This is the pressure tube of an upside-down lifting ram: the piston stands still, and the tube rises 600 mm with the frame. Heights are from its lower end.

A gland 203.9 mm across reaches 85 mm in from below, with an O-ring. The piston and its skirt are 190 mm long, and the seal is for a 200 mm bore. The skirt is the lower 90 mm, only 170 mm across, and meets the gland at full stroke. From above, a cap's spigot reaches 30 mm in, also with an O-ring. A collar below is held by sixteen M16 screws reaching 33 mm into the tube, and the cap by eight reaching 30 mm, all on a 238 mm circle. The tube passes through 279 mm holes in the frame.

Oil above the piston works at 50 bar and may warm to 65 when locked in. Below the piston there is air, which must breathe through an M12 plug. We need forty a year.

The length adds up from the neighbours: 85 for the gland, 600 of stroke, 190 of piston and 30 of spigot make 905 mm. I take 915, so that the piston never touches the cap.

The screws set the wall, not the oil. A 273 mm outside diameter passes the frame's holes and leaves 11 + 9.5 = 20.5 mm of steel beside each of the cap's M16 threads. There, 65 bar gives 6.5 × 100 / 20.5 = 32 MPa, which is little for S355.

The barrel is thick tube with turned ends and a honed 200 mm bore. The lower 85 mm are opened to 204 mm for the gland. Both mouths have a lead-in of 20 degrees, 6 mm long, so that the seals slide in uncut. The M16 threads are 38 mm deep. The breather hole lies 100 mm up, just above the gland, where it stays open to the air side.

The model, in CadQuery:

```python
"""Barrel."""

import math
import cadquery as cq

BORE = 200
BARREL_D = 273
BARREL_L = 915
BARREL_PCD = 238
GLAND_D = 204
GLAND_L = 85
LEAD_IN, LEAD_IN_ANGLE = 6, 20  # on each edge that squeezes a seal as it goes in, ISO 3601-2 and ISO 5597
LEAD_IN_FLARE = 2 * LEAD_IN * math.tan(math.radians(LEAD_IN_ANGLE))
BREATHER_Z = 100
PITCH = {3: 0.5, 4: 0.7, 5: 0.8, 6: 1, 8: 1.25, 10: 1.5, 12: 1.75, 16: 2, 20: 2.5, 24: 3, 30: 3.5}  # ISO 261 coarse
UP, DOWN, RIGHT = (0, 0, 1), (0, 0, -1), (1, 0, 0)


def polar(r, angle):
    return r * math.cos(math.radians(angle)), r * math.sin(math.radians(angle))


def bolt_circle(d, count, start=0):
    return [polar(d / 2, start + k * 360 / count) for k in range(count)]


def turned(*corners):
    """A round piece about Z, from half of its section as (diameter, z)."""
    return (
        cq.Workplane("XZ")
        .polyline([(d / 2, z) for d, z in corners])
        .close()
        .revolve(360, (0, 0, 0), (0, 1, 0))
    )


def drill_point(d):
    return d / 2 / math.tan(math.radians(59))


def tapped(d, depth, z, up, places):
    """Blind threads: the core hole runs three pitches deeper."""
    core = d - PITCH[d]
    core_depth = depth + 3 * PITCH[d]
    hole = turned(
        (0, 0), (d, 0), (d, -depth), (core, -depth), (core, -core_depth), (0, -core_depth - drill_point(core))
    ).val()
    face = cq.Plane(origin=(0, 0, z), xDir=RIGHT, normal=up)
    return cq.Workplane(face).pushPoints(places).eachpoint(lambda loc: hole.moved(loc), True)


def barrel_screws():
    return bolt_circle(BARREL_PCD, 16, 11.25)


def cap_screws():
    return bolt_circle(BARREL_PCD, 8, 22.5)


barrel = turned(
    (GLAND_D, LEAD_IN),
    (GLAND_D + LEAD_IN_FLARE, 0),
    (BARREL_D - 2, 0),
    (BARREL_D, 1),
    (BARREL_D, BARREL_L - 1),
    (BARREL_D - 2, BARREL_L),
    (BORE + LEAD_IN_FLARE, BARREL_L),
    (BORE, BARREL_L - LEAD_IN),
    (BORE, GLAND_L + 1),
    (BORE + 2, GLAND_L),
    (GLAND_D, GLAND_L),
)
barrel = barrel.cut(tapped(16, 38, 0, DOWN, barrel_screws()))
barrel = barrel.cut(tapped(16, 38, BARREL_L, UP, cap_screws()))

breather = cq.Workplane("YZ", origin=(BARREL_D / 2, 0, BREATHER_Z)).circle(12 / 2).extrude(-BARREL_D / 4)
barrel = barrel.cut(breather)

result = barrel
```
